We need the sliding half of a V-belt pulley, 20,000 a year. z = 0 is its belt-side flat, positive away from the belt.

It slides 28 mm on a 41.92 journal, on two bought bushes, 46 outside and 15 long, each kept by an SB 46 snap ring. Stops: a 52 mm shim at z = -41 and, at full stroke, a cam hub 51 across meeting it at z = 32. The fixed sheave leaves a 57 mm recess for its hub. Around that it is hollowed for a web up to 13.5 mm deep at the hub and 2.5 mm deep out to 104 mm across, and stays 1 mm clear when closed. For a belt change, two M6 jack screws in it push on the web at radius 47.5, z = -2.5.

Belt: 35 wide, 26 degrees, out to radius 132.6; 3,000 N at 75 mm radius, one side only.

Three rollers, 22 x 16, each with a 2 mm washer outboard, turn on radial 8 mm pins at z = 32, inner ends at radius 42.7. Each pin has a 6 mm tip inboard and an M4 x 30 screw across its outer end at radius 68.5. The cam's wall, 96 to 118.5 across, comes down to z = 6 between them. A 69 mm spring in a 74.5 mm cup rests at z = -4.

8,000 rpm, unlubricated.

Tilting decides the hub. The belt applies 3,000 N x 75 mm = 225 N m, so I use the full length from -41 to 32 and put a bush near each end. Their centres are 50 mm apart, which means 4,500 N each, or 7 MPa.

The shape is a pressure die casting in A380: a 13 degree cone with a 4 mm wall, and 21 curved fins that stiffen it and move air. The web thickens toward the hub, where the bending is greatest.

A collar and an inner wall hold both ends of each pin. Between them a ring pocket, with its floor at z = 5, clears the cam by 1 mm. The faces beside each roller are milled 18.5 mm apart, giving 0.5 mm of end play.

The screw bosses are cored from above and tapped only below the pins. The holes end at z = 9, so the belt face stays whole.

CAD program (build123d, mm):

```python
"""Movable sheave."""

from math import radians, tan
from build123d import *

SHEAVE_D, CONE_D, CONE_ANGLE, WALL = 265, 118, 13, 5  # 26 degree groove for a belt 35 wide and 14 deep
RIM_H, RIM_EDGE = 24.5, 1
TRACK_D, TRACK_BORE, TRACK_H, WEB_H, WEB_BLEND = 104, 86, 2.5, 13.5, 6  # the movable web thickens toward its hub and nests in the fixed one
DRAFT, POCKET_DRAFT, BOSS_DRAFT = 1.5, 1, 0.7
BLEND = 3
BOSS_BLEND = 2
FIN_BLEND = 1.2
CHAMFER = 0.5
FIN_T = 2.2
RIM_INNER_D, RIM_FOOT_D, RIM_BLEND = 240, 230, 5
CONE_WALL = 4  # between the fins
FINS = 21
FIN_PITCH = 360 / FINS
FIN_CREST = [(62, 2, 49), (69, 0.3, 37.5), (75.5, -3, 26), (82, -7.5, 20.5), (91, -13, 19.2), (101, -16.3, 19.5), (110, -16, 20.2), (123, -12.5, 23)]
COLLAR_D, COLLAR_BORE, COLLAR_H, COLLAR_BLEND = 132, 126, 42, 4
SCREW_R, SCREW_BOSS_D, BOSS_FOOT = 68.5, 11, 1.5
SCREW_CORE_D, SCREW_CORE_L, TAP_L, TAP_DRILL_L = 5.6, 22, 31.5, 33  # cored from above and tapped under the pin, so the belt face stays whole
EJECTOR_R, EJECTOR_AT = 68, (2, 5)
EJECTOR_BOSS_D, EJECTOR_D = 8.5, 7  # slim enough to freeze sound
PAD_R, PAD_D, PAD_H, PAD_AT = 92, 7.5, 0.4, (1, 4, 6)
HALF_PAD_R, HALF_PAD_D, HALF_PAD_H, HALF_PAD_AT = 110.5, 10.5, 2, (0, 4)
CAVITY_PAD_R, CAVITY_PAD_AT = 97, -2
INNER_WALL_D, INNER_WALL_H, LUG_W = 86, 40, 25
INNER_WALL_BORE = 77
HUB_D, HUB_TOP, HUB_NOSE_D, HUB_NOSE, LAND_D, SPRING_FLOOR = 53, 32, 55, 41, 44.5, -4  # a long hub guides it against the one-sided belt
SEAT_IN, SEAT_OUT = 42.5, 61  # milled faces on both sides of each roller
SEAT_W, SEAT_CORNER, SEAT_FLOOR, SEAT_STOCK = 32, 6, 20, 0.3
FIXED_HUB_L = 14
ROLLERS = 3
PIN_D, PIN_H, PIN_MOUTH_D = 8, 32, 8.2
PIN_L = 23.5
TIP_D = 6
SCREW_D = 4
SCREW_PITCH = 0.7
HELIX_BORE = 96
END_PLAY = 0.3
FLANGE_T = 4
GROOVE_W = 1.6
BUSH_D = 46
BUSH_L = 15
BUSH_RING = (47.5, 42.9, 1.5)
RING_EDGE = 2
SPRING_D = 69
RECESS_DEPTH = HUB_NOSE + FLANGE_T
FIXED_HUB_TOP = RECESS_DEPTH + FIXED_HUB_L
BUSH_GROOVES = RING_EDGE - HUB_NOSE, HUB_TOP - RING_EDGE - GROOVE_W
LAND_LOW, LAND_HIGH = BUSH_GROOVES[0] + GROOVE_W + END_PLAY + BUSH_L, BUSH_GROOVES[1] - END_PLAY - BUSH_L
ROLLER_ANGLES = [360 * k / ROLLERS for k in range(ROLLERS)]
BASE, TOP = (Align.CENTER, Align.CENTER, Align.MIN), (Align.CENTER, Align.CENTER, Align.MAX)


def cone(r):
    """Height of the belt face at radius r."""
    return (r - CONE_D / 2) * tan(radians(CONE_ANGLE))


def back(r):
    """Height of the movable sheave's back at radius r."""
    return cone(r) + CONE_WALL


def lean(height, angle=DRAFT):
    return height * tan(radians(angle))


def by_rollers(r, z, pitches=(0,), tilt=0):
    """Places at radius r and height z, so many fin pitches on from each roller."""
    return [Rot(Z=a + k * FIN_PITCH) * Pos(r, 0, z) * Rot(Y=tilt) for a in ROLLER_ANGLES for k in pitches]


def turned(*corners):
    """A revolve about z through corners (r, z) or (r, z, fillet radius)."""
    with BuildPart(mode=Mode.PRIVATE) as body:
        with BuildSketch(Plane.XZ) as section:
            Polygon(*[corner[:2] for corner in corners], align=None)
            for r, z, radius in (corner for corner in corners if any(corner[2:])):
                fillet(section.vertices().sort_by_distance((r, z, 0))[0], radius)
        revolve(axis=Axis.Z)
    return body.part


def fin(crest):
    """A drafted, round-topped fin that hangs from its crest line."""
    depth = crest[0][2]
    foot = FIN_T / 2 + lean(depth)
    with BuildPart(mode=Mode.PRIVATE) as body:
        with BuildLine() as path:
            Spline(*crest)
        with BuildSketch(Plane(crest[0], x_dir=(0, 1, 0), z_dir=(1, 0, 0))):
            with BuildLine():
                flanks = Polyline((-FIN_T / 2, -FIN_T / 2), (-foot, -depth), (foot, -depth), (FIN_T / 2, -FIN_T / 2))
                TangentArc(flanks @ 1, flanks @ 0, tangent=flanks % 1)
            make_face()
        sweep(path=path.line, normal=(1, 0, 0))
    return body.part


def dish(*corners):
    """A sheave's back from its chamfered edge inward, left solid underneath."""
    edge, under = SHEAVE_D / 2 + WALL, -FIXED_HUB_TOP
    return turned((0, under), (edge, under), (edge, RIM_H - WALL - CHAMFER), (SHEAVE_D / 2 - CHAMFER, RIM_H), *corners)


def belt_face():
    """The corners of the turned cone and rim, from the inside out."""
    return [(CONE_D / 2, 0), (SHEAVE_D / 2, cone(SHEAVE_D / 2), RIM_EDGE), (SHEAVE_D / 2, RIM_H + 1)]


def bore(d, low, high):
    """The corners of a bore with chamfered mouths, from the top down."""
    return [(d / 2 + CHAMFER, high), (d / 2, high - CHAMFER), (d / 2, low + CHAMFER), (d / 2 + CHAMFER, low)]


def movable_casting(*front):
    """The movable sheave's cast back, closed by the corners of its front from the hub's top round to the rim."""
    over, deep = COLLAR_H + 10, COLLAR_H - WALL
    foot = COLLAR_D / 2 + lean(deep, BOSS_DRAFT)
    with BuildPart(mode=Mode.PRIVATE) as casting:
        add(dish((RIM_INNER_D / 2, RIM_H, RIM_BLEND), (RIM_FOOT_D / 2, back(RIM_FOOT_D / 2), RIM_BLEND),
                 (foot, back(foot), COLLAR_BLEND), (COLLAR_D / 2 - lean(over - COLLAR_H, BOSS_DRAFT), over), (0, over)), rotation=(0, 0, FIN_PITCH / 2))
        # Bosses for the screws and the ejectors
        with BuildSketch():
            with Locations(by_rollers(SCREW_R, 0)):
                Circle(SCREW_BOSS_D / 2 + lean(COLLAR_H, BOSS_DRAFT))
            with Locations(by_rollers(EJECTOR_R, 0, EJECTOR_AT)):
                Circle(EJECTOR_BOSS_D / 2 + lean(COLLAR_H, BOSS_DRAFT))
        extrude(amount=over, taper=BOSS_DRAFT)
        fillet(casting.edges(Select.NEW).filter_by_position(Axis.Z, 0, COLLAR_H), BOSS_FOOT)
        # Fins
        with PolarLocations(0, FINS):
            add(fin(FIN_CREST))
        fillet(casting.edges(Select.NEW), FIN_BLEND)
        # Front, top of the collar and spring pocket
        add(turned(*front, (RIM_FOOT_D / 2, COLLAR_H), (INNER_WALL_BORE / 2, COLLAR_H), (INNER_WALL_BORE / 2 - lean(COLLAR_H - SPRING_FLOOR), SPRING_FLOOR, BOSS_BLEND),
                   (HUB_D / 2 + lean(HUB_TOP - SPRING_FLOOR), SPRING_FLOOR, BOSS_BLEND), (HUB_D / 2, HUB_TOP)), mode=Mode.INTERSECT)
        fillet(casting.faces().filter_by(Plane.XY).sort_by(Axis.Z)[-1].outer_wire().edges(), CHAMFER)
        # Ring pocket for the rollers and the helix's lobes, with a flat behind each roller
        with BuildPart(mode=Mode.SUBTRACT):
            add(turned((INNER_WALL_D / 2, COLLAR_H), (INNER_WALL_D / 2 + lean(deep), WALL, BLEND),
                       (COLLAR_BORE / 2 - lean(deep, POCKET_DRAFT), WALL, BOSS_BLEND), (COLLAR_BORE / 2, COLLAR_H)))
            flat = SEAT_OUT - SEAT_STOCK
            with BuildSketch(*[Plane.XZ.rotated((0, 0, a)) for a in ROLLER_ANGLES]) as fill:
                Polygon((HELIX_BORE / 2, 0), (COLLAR_D, 0), (COLLAR_D, COLLAR_H), (flat, COLLAR_H),
                        (flat - lean(deep, POCKET_DRAFT), WALL), (HELIX_BORE / 2, WALL), align=None)
                fillet(fill.vertices().sort_by_distance((flat, WALL, 0))[0], BOSS_BLEND)
            extrude(amount=SEAT_W, both=True, mode=Mode.SUBTRACT)
        # The inner wall steps down between its lugs
        with BuildPart(mode=Mode.SUBTRACT):
            with Locations((0, 0, INNER_WALL_H)):
                Cylinder(HELIX_BORE / 2, COLLAR_H - INNER_WALL_H, align=BASE)
            with BuildSketch(*[Plane.YZ.rotated((0, 0, a)) for a in ROLLER_ANGLES]):
                with Locations((0, COLLAR_H)):
                    Trapezoid(LUG_W + 2 * WALL, WALL, 45, align=(Align.CENTER, Align.MAX))
            extrude(amount=SEAT_OUT, mode=Mode.SUBTRACT)
        # Ejector pads and marks
        cavity_pad = by_rollers(CAVITY_PAD_R, back(CAVITY_PAD_R), [CAVITY_PAD_AT], -CONE_ANGLE)[0]
        with Locations(*by_rollers(PAD_R, back(PAD_R), PAD_AT, -CONE_ANGLE), cavity_pad):
            Cone(PAD_D / 2 + PAD_H, PAD_D / 2, 2 * PAD_H)
        with Locations(by_rollers(HALF_PAD_R, back(HALF_PAD_R), HALF_PAD_AT)):
            Cone(HALF_PAD_D / 2 + PAD_H, HALF_PAD_D / 2, HALF_PAD_H, align=TOP)
        with Locations(by_rollers(EJECTOR_R, COLLAR_H, EJECTOR_AT)):
            Cone((EJECTOR_D - PAD_H) / 2, (EJECTOR_D + PAD_H) / 2, 2 * PAD_H, mode=Mode.SUBTRACT)
        # Cores in the screw bosses
        with Locations(by_rollers(SCREW_R, COLLAR_H)):
            Cone(SCREW_CORE_D / 2 - lean(SCREW_CORE_L), SCREW_CORE_D / 2, SCREW_CORE_L, align=TOP, mode=Mode.SUBTRACT)
    return casting.part


def web(root):
    """The corners (r, depth, fillet radius) of the nesting webs, from the radius root at the hub out to the flat."""
    return [(root, WEB_H, WEB_BLEND), (TRACK_BORE / 2, TRACK_H, BLEND), (TRACK_D / 2, TRACK_H, BOSS_BLEND), (TRACK_D / 2 + BLEND, 0, BOSS_BLEND)]


def hub_nose(stock=0):
    """The corners of the movable hub's nose and web, from its faced end to the flat."""
    nose = HUB_NOSE_D / 2
    return [(nose - CHAMFER - stock, -HUB_NOSE - stock), (nose, CHAMFER - HUB_NOSE),
            *[(r, -depth, radius) for r, depth, radius in web(nose + lean(HUB_NOSE - WEB_H, POCKET_DRAFT))]]


mouths = bore(BUSH_D, -HUB_NOSE, HUB_TOP)
land = [(BUSH_D / 2, LAND_HIGH), (LAND_D / 2, LAND_HIGH), (LAND_D / 2, LAND_LOW), (BUSH_D / 2, LAND_LOW)]
with BuildPart() as sheave:
    add(movable_casting(*mouths[:2], *land, *mouths[2:], *hub_nose(), *belt_face()))
    with Locations([(0, 0, z) for z in BUSH_GROOVES]):
        Cylinder(BUSH_RING[0] / 2, GROOVE_W, align=BASE, mode=Mode.SUBTRACT)
    with BuildSketch(Plane.XY.offset(SEAT_FLOOR)):
        with PolarLocations((SEAT_IN + SEAT_OUT) / 2, ROLLERS):
            RectangleRounded(SEAT_OUT - SEAT_IN, SEAT_W, SEAT_CORNER)
    extrude(amount=COLLAR_H, mode=Mode.SUBTRACT)
    for size, start in ((PIN_MOUTH_D, SEAT_IN + PIN_L), (PIN_D, HELIX_BORE / 2), (TIP_D, SPRING_D / 2)):
        with Locations(by_rollers(start, PIN_H, tilt=90)):
            Cylinder(size / 2, SCREW_R + SCREW_BOSS_D - start, align=BASE, mode=Mode.SUBTRACT)
    with Locations(by_rollers(SCREW_R, COLLAR_H)):
        Hole(SCREW_D / 2, TAP_L)
        Hole((SCREW_D - SCREW_PITCH) / 2, TAP_DRILL_L)

result = sheave.part
```
